Without balance, a flask shaker would walk across its bench. A weight on the driven crank has to oppose the table.

- Balance 3 kg of moving parts and about half of a 7.5 kg load, all circling at 10 mm radius: about 67 kg mm, opposite the crank pin.
- Datum: the shaft's axis, at the top of the crank's 40 mm disc. The pin's 16 mm shoulder rises from the disc, 10 mm off the axis.
- The disc has two M5 threads, 21 mm apart, on a line 9 mm from the axis, away from the pin.
- The weight also carries the belt pulley, which lies level with the disc. It has three M4 threads at 26 mm radius, at 60°, 180° and 300° from the pin.
- The pin's bearing housing, 48 mm across, begins 9 mm above the datum. Around the axis, a radius of 130 mm is free.
- Speed: up to 500 rpm, for five years of day and night running.
- 1,500 a year.

A weight of one thickness has only 9 mm of height under the housing, so it has to be wide and dense. I cut it by laser from 8 mm S235, which leaves 1 mm under the housing, then drill, countersink and zinc-plate it. Aluminium of this shape would give only a third of the balance.

- **Shape:** a half disc of 118 mm radius puts all its mass opposite the pin. A round hub of 34 mm radius carries the screws, and its two halves cancel out. The balance is 2/3 × (118³ − 34³) × 8 × 7.85e-6 = 67 kg mm.
- **Pull:** at 500 rpm it pulls outward with 0.067 × 52.4² = 184 N, or 92 N on each M5 screw if they share it evenly.
- **Screws:** two M5 hold it to the crank and three M4 hold the pulley. All are countersunk; raised heads would hit the housing at four of them.
- **Pin hole:** 16.5 mm, so it clears the 16 mm shoulder by 0.25 mm.

The model, in OpenSCAD:

```openscad
// Counterweight.

$fn = 96;

eps = 0.01;

// clearance holes
CLEAR_4 = 4.5;
CLEAR_5 = 5.5;
// heads of ISO 10642
SINK_4 = 8.96;
SINK_5 = 11.2;
THROW = 10;
SHOULDER = 16;
CHEEK_HOLES = [for (s = [-1, 1]) [-9, s * 10.5]];
PULLEY_HOLES = 26;
// 67 kg mm: balances the table and half of the rated load
WEIGHT_R = 118;
WEIGHT_HUB = 34;
WEIGHT = 8;
FILLET = 6;

function ring_of(centre, r, n = 3, start = 0) =
    [for (k = [0 : n - 1]) centre + r * [cos(start + 360 * k / n), sin(start + 360 * k / n)]];

// Countersunk holes from each place downward.
module holes(places, d, sink, depth = 12) {
    for (p = places)
        translate([p[0], p[1], WEIGHT]) {
            translate([0, 0, -depth])
                cylinder(d = d, h = depth + eps);
            translate([0, 0, -sink / 2])
                cylinder(r1 = 0, r2 = sink / 2 + eps, h = sink / 2 + eps);
        }
}

module half_disc() {
    intersection() {
        circle(WEIGHT_R);
        translate([-2 * WEIGHT_R, -2 * WEIGHT_R])
            square([2 * WEIGHT_R, 4 * WEIGHT_R]);
    }
}

module outline() {
    difference() {
        // inner corners at the hub, then outer corners at the rim
        offset(r = -FILLET) offset(delta = FILLET)
            offset(r = FILLET) offset(delta = -FILLET)
                union() {
                    half_disc();
                    circle(WEIGHT_HUB);
                }
        translate([THROW, 0])
            circle(SHOULDER / 2 + 0.25);
    }
}

difference() {
    linear_extrude(WEIGHT)
        outline($fn = 360);
    holes(CHEEK_HOLES, CLEAR_5, SINK_5);
    holes(ring_of([0, 0], PULLEY_HOLES, 3, 60), CLEAR_4, SINK_4);
}
```
